Four keys on the handle of a welding tool need a plate to guide them and carry their circuit board. Welders press them with gloves on.

Taken from the plate's centre:
- The handle's two halves close round it. Each end enters a slot 5 mm wide with a full round bottom; the slots are 52.2 mm apart, bottom to bottom, and 32.2 mm across.
- The keys are 7.8 mm in diameter, at ±7 mm both ways, with 10 mm flanges behind that must not come through. They travel 0.25 mm against 1.6 N.
- The board hangs 6 mm behind on M2 screws at ±11 mm across and ±17 mm along. The screws reach 4.4 mm past the spacers.
- The place is dry but dusty, and nobody will oil it.

150 a year.

The keys slide in the plate without oil, so I choose acetal, which also keeps the board's screws insulated from the handle. Eight holes and an outline are a short milling job.

The plate is 52 by 32 mm and 4.8 mm thick, against slots of 5 mm. Square ends would foul the slots' round bottoms, so both edges of each end have a 2 mm bevel at 45°. With the plate centred, the bevels' corners lie 2.43 mm from the centre of the slot's 2.5 mm round, and clear it by 0.07 mm. Bevels of 1.6 mm would be too little: their corners would lie at 2.53 mm and foul the round by 0.03 mm. The handle traps the plate when it closes, and it needs no screws of its own.

The key holes are 8 mm. That gives each key 0.1 mm a side and leaves its flange 1 mm of overlap all round. At this thickness a key is guided over more than half its diameter and doesn't tip under a glove. Four M2 threads right through take the board's screws, which bite 4.4 of the 4.8 mm and stay below the outer face.

The part in CadQuery (millimetres):

```python
"""Keypad plate."""

import cadquery as cq

INSET_T = 4.8
INSET_BEVEL = 2
KEYPAD_L = 52
KEYPAD_W = 32
KEYS = [(u, v) for v in (7, -7) for u in (-7, 7)]
KEY_D = 7.8
BOARD_SCREWS = [(u, v) for v in (17, -17) for u in (-11, 11)]


def inset_plate(width, length):
    """A plate under z = 0 whose ends are bevelled to sit in the shells' slots."""
    return (
        cq.Workplane("XY", origin=(0, 0, -INSET_T))
        .box(width, length, INSET_T, centered=(True, True, False))
        .edges("|X")
        .chamfer(INSET_BEVEL)
    )


blank = inset_plate(KEYPAD_W, KEYPAD_L)
plate = (
    blank
    .faces(">Z").workplane(origin=(0, 0, 0))
    .pushPoints(KEYS)
    .hole(KEY_D + 0.2)
    .faces(">Z").workplane(origin=(0, 0, 0))
    .pushPoints(BOARD_SCREWS)
    .hole(2)
)

result = plate
```
